The 300 mm long bed of a small linear slide, 1,500 a year, carries a guide rail and a thrust bearing block on one plane 12 mm above its underside; measured from the motor end on the centre line, the rail (12 mm wide) runs from 48 to 298 mm with ten M3 screws every 25 mm from 60.5 mm, and the block (29 mm wide, ending at 42.5 mm) has M5 screws at 15 and 26 mm and 4 mm dowels at 6.5 and 37.5 mm. Each end takes a plate on two M4 screws 34 mm apart, 10 mm up, and two 3 mm dowels 36 mm apart, 5 mm up; M4 T-nuts for slot 6 hold the bed down in two rows 20 mm apart, and M3 nuts hold switches on the sides. The runner on the rail is 27 mm wide and reaches down to 15 mm. The carriage's 31 mm keel reaches down to 24 mm, its outer parts leave a 38.6 mm wide space up to 45 mm, the block widens to 47.6 mm from 44.5 mm up, dust should be kept off the rail, and the block passes on up to 1,260 N of thrust, 42.5 mm up.

Every slot runs the full length, so the bed is an extrusion in 6063-T6, open enough for a simple die. It is sawn to 300 mm.

An extruded floor is not true enough for rail and bearing block. It is drawn at 13 mm and milled to 12 mm, as a 12.1 mm groove for the rail and a 29.4 mm wide seat for the block. Both are cut in one clamping, so they share one plane.

Two walls, 1.8 mm thick and reaching 44 mm up, shield the rail from the side. They stand 32.4 mm apart inside and 36 mm outside. The keel clears them by 0.7 mm each side, and the carriage by 1.3 mm outside and 1 mm above. The wide top of the bearing block passes 0.5 mm over the walls.

The bottom slots leave a 9 mm web on the centre line. The M5 threads go through it, and the T-nuts can slide past. Dowel holes are reamed 0.02 mm under size for a press fit. The end holes are drilled in a jig that sits in the rail groove.

CAD program (CadQuery, mm):

```python
"""Base. Origin on the underside, at the motor end."""

import math
import cadquery as cq

LEAD_IN = 0.3  # chamfer at bores and seats
PROFILE_R = 0.4  # least radius of an extrusion
M3 = 3
M3_CORE = 2.5
M4 = 4
M4_CORE = 3.3
M5 = 5
DRILL_POINT = 118
PLATE_DOWEL, BLOCK_DOWEL = (3, 10, 3.5), (4, 12, 6)  # across, long, and how far it stands out
DOWEL_PRESS = 0.02
DOWEL_ROOM, REAM_STOCK = 0.5, 0.2  # beyond a dowel's end, and again beyond the reamer's; what the drill leaves
BASE_L, BASE_W, BASE_H = 300, 42, 44
LEDGE_Z, LEDGE_R = 23, 1.2
WALLS_W, WALL_T = 36, 1.8
CHANNEL_W, FLOOR_Z = 28.6, 13
SEAT_Z = 12  # milled plane under rail and bearing block
SEAT_W, SEAT_L, SEAT_R = 29.4, 50, 6.5  # seat of the bearing block
SIDE_SLOT_Z = 17.5
SIDE_SLOT = (3.4, 1.2, 5.7, 3.4)  # opening, lip, width and depth for ISO 4032 M3 nuts
FOOT_SLOT = (6.2, 1.8, 11, 4.3, 2.5)  # slot 6 of the 20 series, with its taper: takes slide-in and drop-in T-nuts
FOOT_SLOT_Y = 10
END_SCREW_Y, END_SCREW_Z = 17, 10
END_THREAD, END_DRILL = 10, 12.5
END_DOWEL_Y, END_DOWEL_Z = 18, 5
RAIL_W = 12
RAIL_PITCH = 25
RAIL_HOLES = 10
RAIL_X = -173
RAIL_PLAY, RAIL_THREAD, RAIL_DRILL = 0.1, 7.5, 9
BLOCK_SCREW_X, BLOCK_DOWEL_X = (-26, -15), (-37.5, -6.5)  # between the foot slots; the screws take 4.5 N m
SIDES = (-1, 1)
END_SCREWS = [(side * END_SCREW_Y, END_SCREW_Z) for side in SIDES]
RAIL_SCREW_X = [(k - (RAIL_HOLES - 1) / 2) * RAIL_PITCH for k in range(RAIL_HOLES)]
END_DOWELS = [(side * END_DOWEL_Y, END_DOWEL_Z) for side in SIDES]
BASE_ENDS = ((0, 1), (-BASE_L, -1))  # x, and the way that the end looks


def across(x, y, z, facing):
    """The mouth of a hole along x, in a face that looks toward facing (1 or -1)."""
    return cq.Plane(origin=(x, y, z), xDir=(0, 1, 0), normal=(facing, 0, 0)).location


def point_length(diameter):
    return diameter / 2 / math.tan(math.radians(DRILL_POINT / 2))


def blind_hole(*steps):
    """A hole from z = 0 down, as (diameter, depth) steps, that ends in the drill's point."""
    corners, top = [(0, 0)], 0
    for diameter, depth in steps:
        corners += [(diameter / 2, -top), (diameter / 2, -depth)]
        top = depth
    corners.append((0, -top - point_length(steps[-1][0])))
    return cq.Workplane("XZ").polyline(corners).close().revolve(360, (0, 0), (0, 1))


def pressed_depth(dowel):
    """How deep the base is reamed for a dowel."""
    return dowel[1] - dowel[2] + DOWEL_ROOM


def reamed_hole(dowel, fit, depth):
    """A dowel's hole from z = 0 down, with its lead-in."""
    bore = dowel[0] + fit
    lead_in = cq.Solid.makeCone(bore / 2, bore / 2 + LEAD_IN, LEAD_IN, pnt=cq.Vector(0, 0, -LEAD_IN))
    return blind_hole((bore, depth), (dowel[0] - REAM_STOCK, depth + DOWEL_ROOM)).union(cq.Workplane(obj=lead_in))


def both_sides(half):
    """The corners (y, z, radius) of a symmetric outline, from those of its +y half."""
    return half + [(-y, z, r) for y, z, r in reversed(half)]


def rounded_outline(corners):
    """A sketch through corners (u, v, radius)."""
    points = [(u, v) for u, v, _ in corners]
    outline = cq.Sketch().polygon(points + points[:1])
    for radius in sorted({r for _, _, r in corners if r}):
        chosen = [cq.Vector(u, v) for u, v, r in corners if r == radius]
        outline = (
            outline.reset()
            .vertices()
            .filter(lambda p: any((p.Center() - c).Length < 1e-6 for c in chosen))
            .fillet(radius)
        )
    return outline.reset()


def t_slot(opening, lip, width, depth, taper=0):
    """The corners (along the face, into the metal) of a nut slot, or of a T-nut."""
    half = [(opening / 2, 0), (opening / 2, lip), (width / 2, lip), (width / 2, lip + depth - taper)]
    if taper:
        half.append((width / 2 - taper, lip + depth))
    return [(-a, b) for a, b in half] + half[::-1]


def base_corners():
    r, wall_in = PROFILE_R, WALLS_W / 2 - WALL_T
    return both_sides([
        *[(FOOT_SLOT_Y + a, b, r) for a, b in t_slot(*FOOT_SLOT)],
        (BASE_W / 2, 0, r),
        *[(BASE_W / 2 - b, SIDE_SLOT_Z + a, r) for a, b in t_slot(*SIDE_SLOT)],
        (BASE_W / 2, LEDGE_Z, LEDGE_R), (WALLS_W / 2, LEDGE_Z, LEDGE_R),
        (WALLS_W / 2, BASE_H, r), (wall_in, BASE_H, r),
        (wall_in, LEDGE_Z, LEDGE_R), (CHANNEL_W / 2, LEDGE_Z, r), (CHANNEL_W / 2, FLOOR_Z, r),
    ])


rail_hole = blind_hole((M3, RAIL_THREAD), (M3_CORE, RAIL_DRILL))
end_hole = blind_hole((M4, END_THREAD), (M4_CORE, END_DRILL))
block_dowel_hole = reamed_hole(BLOCK_DOWEL, -DOWEL_PRESS, pressed_depth(BLOCK_DOWEL))
plate_dowel_hole = reamed_hole(PLATE_DOWEL, -DOWEL_PRESS, pressed_depth(PLATE_DOWEL))

base = cq.Workplane("YZ").placeSketch(rounded_outline(base_corners())).extrude(-BASE_L)

# Rail groove and bearing block seat in one plane
seat_plane = cq.Workplane("XY", origin=(0, 0, SEAT_Z))
groove = seat_plane.center(-BASE_L / 2, 0).rect(BASE_L, RAIL_W + RAIL_PLAY).extrude(BASE_H)
seat = seat_plane.rect(2 * SEAT_L, SEAT_W).extrude(BASE_H).edges("|Z").fillet(SEAT_R)
base = base.cut(groove.union(seat))

for x in RAIL_SCREW_X:
    base = base.cut(rail_hole.translate((RAIL_X + x, 0, SEAT_Z)))
block_screws = seat_plane.pushPoints([(x, 0) for x in BLOCK_SCREW_X]).circle(M5 / 2).extrude(-SEAT_Z)
base = base.cut(block_screws)
for x in BLOCK_DOWEL_X:
    base = base.cut(block_dowel_hole.translate((x, 0, SEAT_Z)))
for x, facing in BASE_ENDS:
    for y, z in END_SCREWS:
        base = base.cut(cq.Workplane(obj=end_hole.val().moved(across(x, y, z, facing))))
    for y, z in END_DOWELS:
        base = base.cut(cq.Workplane(obj=plate_dowel_hole.val().moved(across(x, y, z, facing))))

result = base
```
